A planet gear spins at up to 8,000 rpm on a fixed pin, 11.996 in diameter, and needs a running face at each end. On one side is a softer steel carrier; on the other, a circlip whose rim is only about 15 across, hardly more than the gear's 15.01 bore. This part goes between, one on each side, and must also keep in a needle cage, 12 inside and 15 outside.

Between carrier and circlip there are 23.2 mm. The gear takes 21 and wants 0.2 of play. The teeth of neighbouring gears pass 11 mm from the pin's centre, and the gear's own tooth roots are at 10.75. End forces are small, as the teeth are straight. Lubrication is grease for life.

Six go into each gearbox: 6,000 a year.

Of the 23.2 mm, gear and play leave 2.0 for two washers, so each is 1 mm thick. It has to be hard, flat and cheap to repeat 6,000 times a year. I blank it from hardened spring steel strip, so no heat treatment follows that could warp it. A compound die cuts bore and rim in one stroke and keeps them concentric and flat. Tumbling takes off the burr, which would otherwise scrape the gear's face.

The bore is 12.2, loose on the pin, so the washer can turn and spread its wear. The outside is 19. That covers the needle cage and gives the gear a ring about 2 mm wide to run on, which the circlip alone could not. It also stays 1.5 mm clear of the passing teeth. Both sides are the same, so it can't be fitted wrongly.

CAD program (OpenSCAD, mm):

```openscad
// Thrust washer.

$fn = 96;

washer_d = 19;
washer_bore = 12.2;
washer_t = 1;

module washer() {
    linear_extrude(washer_t)
        difference() {
            circle(d = washer_d);
            circle(d = washer_bore);
        }
}

washer();
```
